This piece joins a scooter damper's rod to the swing arm's bolt, seats the spring and houses the return adjuster. Distances run from the bolt's centre along the rod, heights from the rod's axis.
- Bolt: two bushes, 14.1 mm shanks 6.8 mm long, flanges 14 mm apart. The fork leaves 13 mm round the centre.
- Rod: M8 x 0.75, its end at 19 mm; a washer lies against this piece at 28.5 mm.
- Spring seat: a ring, 14.1 mm inside with a 0.5 mm chamfer at its near face, which lies at 23 mm, bringing up to 10,000 N.
- Adjuster stem: upright at 13.5 mm. It has a 6.45 mm shank with an O-ring (5 x 1) near height 9 mm, and an M4 x 0.5 end that reaches down to -8.2 mm. An M2.5 x 5 screw from the side, at height 5 mm, keeps it in.
- A needle from the rod must reach the stem.
- Top-out pull: 6,000 N.
- 20,000 a year.

Most of the features are round, so this is a 21.5 mm turned bar of 6061-T6, milled to 14 mm between flats for the bushes, then anodised. The end is domed to 11.5 mm from the bolt centre, inside the fork's 13.

A shoulder at 23 mm takes the spring ring. The flats leave it about 94 mm² of seat, so 10,000 N gives 106 MPa. A 13.8 mm nose centres the ring and ends at 28.5 mm against the washer.

The M8 hole is drilled on past its thread until it breaks into the stem's bore, which makes the needle's way through. The stem's bore is reamed to 6.5 mm, with a lead-in for its O-ring, and 3.2 mm of metal parts it from the eye. Below, the M4 hole stays blind, with about 1 mm left under it, so no dirt enters there. Across this drilled section some 160 mm² remains, or 63 MPa at 10,000 N.

The lead-in starts at height 9.8 mm, because the round bar falls away at the sides: the mouth is 8.4 mm wide along the rod but only 7.2 mm across it, which just clears the O-ring, 7 mm outside. Started at 10.2 mm, it would be only 6.6 mm across, and the edge there could cut the ring. The stem's designer is asked to put the O-ring's groove 0.4 mm lower on the stem, so that the ring stays in the straight bore when the stem is fully out. That leaves a 0.35 mm wall between the groove and the stem's waist for the screw, which only has to take the ring's drag.

The part in FreeCAD (millimetres):

```python
"""Eyelet."""

import FreeCAD as App
import Part
from FreeCAD import Vector
from math import radians, sqrt, tan

EDGE = 0.3  # broken edges
POINT = tan(radians(20)) / 2  # length of a 140 degree drill point for each mm of diameter
EYE_D, EYE_FLATS = 21.5, 14
EYE_BORE, EYE_MOUTH = 14, 15
DOME_R, EYE_TIP = 11.5, 10.5
RETAINER_T = 3.5
SPIGOT_L = 3
RETAINER_X = 23
SPACER_T = 1
RETAINER_L = RETAINER_T + SPIGOT_L
NOSE_D, NOSE_L, NOSE_MOUTH = 13.8, RETAINER_L - SPACER_T, 8.4
ROD_X = 19
STUD_D = 8
STUD_P = 0.75
TAP_TO, TAP_DRILL_TO = ROD_X - 1.5, ROD_X - 3.1
STEM_X, STEM_BORE = 13.5, 6.5
STEM_THREAD, STEM_P, STEM_TIP, STEM_FLOOR = 4, 0.5, -6.5, -1.8  # M4 x 0.5
TURNS_IN = 2.5
OVERRUN = 0.45  # spare travel of the stem, so that the needle always reaches its seat
STEM_DRILL, STEM_LEAD_IN = 6.3, 9.8  # the lead-in is deep enough to clear the O-ring where the round bar falls away
KEEPER_D = 2.5
KEEPER_AT = 5
DOME_FROM, DOME_TIP_D = sqrt(DOME_R**2 - EYE_D**2 / 4), 2 * sqrt(DOME_R**2 - EYE_TIP**2)
X, Y, Z = Vector(1, 0, 0), Vector(0, 1, 0), Vector(0, 0, 1)


def land(d, z0, z1, first=0, last=0):
    """A stretch of outline at one diameter, with a chamfer at either end (negative in a bore)."""
    start = [(d - 2 * first, z0), (d, z0 + abs(first))] if first else [(d, z0)]
    return start + ([(d, z1 - abs(last)), (d - 2 * last, z1)] if last else [(d, z1)])


def section(outside, inside=None):
    """The half section between two outlines, or between one and the axis."""
    inside = inside or [(0, outside[0][1]), (0, outside[-1][1])]
    return [(d / 2, z) for d, z in outside + inside[::-1]]


def drilled(d, mouth, depth):
    """The half section of a blind hole with its drill point; a negative depth runs toward -z."""
    return section([(d, mouth), (d, mouth + depth), (0, mouth + depth + d * POINT * depth / abs(depth))], [(0, mouth)])


def turned(profile, plane=(X, Z), origin=Vector(0, 0, 0)):
    """A half section revolved about the local y axis of its plane."""
    across, axis = plane
    points = [origin + across * r + axis * z for r, z in profile]
    return Part.Face(Part.makePolygon(points + points[:1])).revolve(origin, axis, 360)


def make_dome():
    """The turned end of an eye, toward -z from the eye's centre."""
    top, bottom = Vector(0, 0, -DOME_FROM), Vector(0, 0, -EYE_TIP)
    tip, rim = Vector(DOME_TIP_D / 2, 0, -EYE_TIP), Vector(EYE_D / 2, 0, -DOME_FROM)
    middle = Vector(DOME_R / sqrt(2), 0, -DOME_R / sqrt(2))
    outline = Part.Wire([
        Part.makeLine(top, bottom),
        Part.makeLine(bottom, tip),
        Part.Arc(tip, middle, rim).toShape(),
        Part.makeLine(rim, top),
    ])
    return Part.Face(outline).revolve(Vector(0, 0, 0), Z, 360)


EYELET_OUTSIDE = land(EYE_D, -DOME_FROM, RETAINER_X, 0, EDGE) + land(NOSE_D, RETAINER_X, RETAINER_X + NOSE_L, 0, EDGE)
STEM_TAP_TO = STEM_TIP - OVERRUN - (TURNS_IN + 1.5) * STEM_P
STEM_DRILL_TO = STEM_TAP_TO - 1.55 * STEM_P

flats = Part.makeBox(EYE_FLATS, 2 * EYE_D, 4 * RETAINER_X, Vector(-EYE_FLATS / 2, -EYE_D, -2 * RETAINER_X))
eyelet = turned(section(EYELET_OUTSIDE)).fuse(make_dome()).common(flats)

# eye, countersunk from both flats
eye_chamfer = (EYE_BORE - EYE_MOUTH) / 2
eye = section(land(EYE_BORE, -EYE_FLATS / 2, EYE_FLATS / 2, eye_chamfer, eye_chamfer))
eyelet = eyelet.cut(turned(eye, (Y, X)))

# stud thread
mouth = RETAINER_X + NOSE_L
eyelet = eyelet.cut(turned(section(land(STUD_D, TAP_TO, mouth, 0, (STUD_D - NOSE_MOUTH) / 2))))
eyelet = eyelet.cut(turned(drilled(STUD_D - STUD_P, mouth, TAP_DRILL_TO - mouth)))

# stem hole, along y
reamed = section(land(STEM_BORE, STEM_FLOOR + 0.6, STEM_LEAD_IN) + [(STEM_BORE + 2, STEM_LEAD_IN + 1)])
tapped = section(land(STEM_THREAD - STEM_P, STEM_DRILL_TO, STEM_TAP_TO) + land(STEM_THREAD, STEM_TAP_TO, 0))
for hole in (reamed, drilled(STEM_DRILL, 0, STEM_FLOOR), tapped):
    eyelet = eyelet.cut(turned(hole, (X, Y), Vector(0, 0, STEM_X)))

# retaining screw
keeper = Part.makeCylinder(KEEPER_D / 2, EYE_FLATS, Vector(0, KEEPER_AT, STEM_X), X)
eyelet = eyelet.cut(keeper)

result = eyelet.removeSplitter()
Part.show(result)
```
